The middle housing of a 1.5 kW servo motor holds the stator, carries its heat away and joins the two end brackets. Datum: the front end and the motor's axis, seen from the rear.

- Stator core: 120.1 mm outside when cold, from depth 7 to 59. It has four tabs, 6 wide, reaching radius 62, at 57° anticlockwise from the right and every 90° on.
- Front bracket at 0: spigot 120.04, 2.5 long. Rear bracket at 62: spigot 120.06, 2.5 long.
- Each bracket has four M5 screws, entering up to 13.5 mm. One is 34.5 left of the axis and 58 above it; the rest follow by quarter turns.
- Four M8 screws with 13 mm heads lie outside, on a 145 circle at 45°, and need a clear path for the tool.
- Outside: within 130 square. The connector box hangs over the top at depth 47.5 to 61.5, from 32 left of the axis to 6 right of it; its underside is 64 above the axis and must stay clear.
- Torque: 21.5 N m peak. Core up to 105 °C, air 40 °C, washdown.
- 3,000 a year.

The section is the same from end to end, so it is extruded in 6063 and cut to 62 mm. That is about 190 m of profile a year.

The 120 mm bore shrinks onto the core by 0.1. The mean stress is 0.1 / 120 x 70,000 = 58 MPa, higher under the grooves. Aluminium outgrows steel by 0.1 at about 95 °C, so heat-conducting epoxy goes into the joint. Four broached keyways, 6.02 wide, take the tabs at 21.5 / 4 / 0.061 = 88 N each.

The stack stops on a 118 mm land. Shrinking also swells the end seats by an estimated 0.06 to 0.08, which lets the larger spigots in.

Flats 83 wide and 127 apart leave metal for the M5 threads. Between them the outside is 126 round, 3 mm clear of the M8 heads. Top and bottom grooves deepen from 1.5 to 5.5 away from the middle as the bore curves off, and keep over 2.3 mm of wall.

The part in build123d (millimetres):

```python
"""Frame."""

import math
from build123d import *

SLIP = 0.02  # play of a seat or a key
LEAD_IN = 0.5
PITCH = {3: 0.5, 4: 0.7, 5: 0.8, 8: 1.25}
TAP_DRILL = {3: 2.5, 4: 3.3, 5: 4.2, 8: 6.8}
MOTOR_CORNER_D = 162
FRAME_AT, FRAME_L = 17, 62
FRAME_W, FLAT_W, FRAME_ROUND_D = 127, 83, 126
TOP_GROOVE_W, TOP_GROOVES = 3.5, [(8.9, 1.5), (14.7, 2.5), (20.5, 4), (26.3, 5.5)]  # from the middle, depth
SIDE_GROOVE_W, SIDE_GROOVE = 7.5, (25.4, 4)
TIE_SCREW = (-34.5, 58)  # the upper one of four
TIE_THREAD_L = 16
SPIGOT_L = 2.5
PAD_W = 57
STATOR_D = 120
STACK_AT = 24
TABS, TAB_W, TAB_H, TAB_ANGLE, TAB_ROOM = 4, 6, 2, 57, 0.4
FRAME_LAND_D = 118  # the stack stops on this
BOX_Y = -13


def polar(radius, angle):
    return radius * math.cos(math.radians(angle)), radius * math.sin(math.radians(angle))


def on_circle(diameter, count, phase=0):
    return [polar(diameter / 2, phase + k * 360 / count) for k in range(count)]


def contour(points, bore=False):
    """The (radius, z) corners of a turned contour, with its chamfers worked in."""
    line = [Vector(p[0] / 2, p[1]) for p in points]
    face = Vector(1 if bore else -1, 0)
    around = [line[0] + face, *line, line[-1] + face]
    corners = []
    for before, corner, after, (_, _, *edge) in zip(around, line, around[2:], points):
        corners += [corner + (v - corner).normalized() * edge[0] for v in (before, after)] if edge else [corner]
    return [(c.X, c.Y) for c in corners]


def section(outside, bore=None, radius=0):
    """The half section of a turned shape, to revolve about z; radius rounds all its corners."""
    bore = bore or [(0, outside[0][1]), (0, outside[-1][1])]
    corners = list(dict.fromkeys(contour(outside) + contour(bore, True)[::-1]))
    with BuildSketch(Plane.XZ) as half:
        with BuildLine():
            Polyline(*corners, close=True)
        make_face()
        if radius:
            fillet(half.vertices(), radius)
    return half.sketch


def drill_depth(size, thread_length):
    return thread_length + 2.5 * PITCH[size]


def tapped_hole(size, length):
    """A blind tapped hole that opens at z = 0 and runs toward -z."""
    core, depth = TAP_DRILL[size], drill_depth(size, length)
    with BuildPart() as hole:
        revolve(section([(0, -depth - 0.18 * core), (core, -depth), (core, -length), (size, -length), (size, 0)]), Axis.Z)
    return hole.part


def frame_outline(pad_top=0):
    """Four flats round the stator, with the corners left free for the motor bolts."""
    with BuildSketch() as outline:
        Rectangle(FRAME_W, FLAT_W)
        Rectangle(FLAT_W, FRAME_W)
        Circle(FRAME_ROUND_D / 2)
        if pad_top:
            with Locations((BOX_Y, 0)):
                Rectangle(PAD_W, pad_top, align=(Align.CENTER, Align.MIN))
        fillet([v for v in outline.vertices() if abs(math.hypot(v.X, v.Y) - FRAME_ROUND_D / 2) < 0.01], 4)
        fillet([v for v in outline.vertices() if max(abs(v.X), abs(v.Y)) > FRAME_W / 2 - 0.01], 1)
    return outline.sketch


TIE_ANGLE = math.degrees(math.atan2(TIE_SCREW[1], TIE_SCREW[0]))
TIE_HOLES = on_circle(2 * math.hypot(*TIE_SCREW), 4, TIE_ANGLE)
FLIP = Rot(180, 0, 0)


def frame_profile():
    with BuildSketch() as profile:
        add(frame_outline())
        with Locations(Rot(0, 0, 0), Rot(0, 0, 180)):
            for side in (-1, 1):
                for across, depth in TOP_GROOVES:
                    with Locations((side * across, FRAME_W / 2)):
                        RectangleRounded(TOP_GROOVE_W, 2 * depth, 0.6, mode=Mode.SUBTRACT)
                with Locations((FRAME_W / 2, side * SIDE_GROOVE[0])):
                    RectangleRounded(2 * SIDE_GROOVE[1], SIDE_GROOVE_W, 1, mode=Mode.SUBTRACT)
        Circle(FRAME_LAND_D / 2, mode=Mode.SUBTRACT)
    return profile.sketch


def frame_keyways():
    """The cross that one broach cuts for the stator's tabs"""
    with BuildSketch() as cross:
        with PolarLocations(0, TABS, TAB_ANGLE):
            Rectangle(STATOR_D / 2 + TAB_H + TAB_ROOM, TAB_W + SLIP, align=(Align.MIN, Align.CENTER))
    return cross.sketch


FRAME_SPIGOT_SEAT = [(STATOR_D, 0, LEAD_IN), (STATOR_D, SPIGOT_L + 0.5), (FRAME_LAND_D - 1, SPIGOT_L + 0.5)]
FRAME_STATOR_SEAT = [(FRAME_LAND_D - 1, STACK_AT - FRAME_AT), (STATOR_D, STACK_AT - FRAME_AT), (STATOR_D, FRAME_L, LEAD_IN)]

with BuildPart() as frame:
    extrude(frame_profile(), amount=FRAME_L)
    revolve(section([(MOTOR_CORNER_D, 0), (MOTOR_CORNER_D, FRAME_L)], FRAME_SPIGOT_SEAT + FRAME_STATOR_SEAT), Axis.Z, mode=Mode.INTERSECT)
    extrude(frame_keyways(), amount=FRAME_L, mode=Mode.SUBTRACT)
    with Locations(*TIE_HOLES):
        with Locations(FLIP, Pos(0, 0, FRAME_L)):
            add(tapped_hole(5, TIE_THREAD_L), mode=Mode.SUBTRACT)

result = frame.part
```
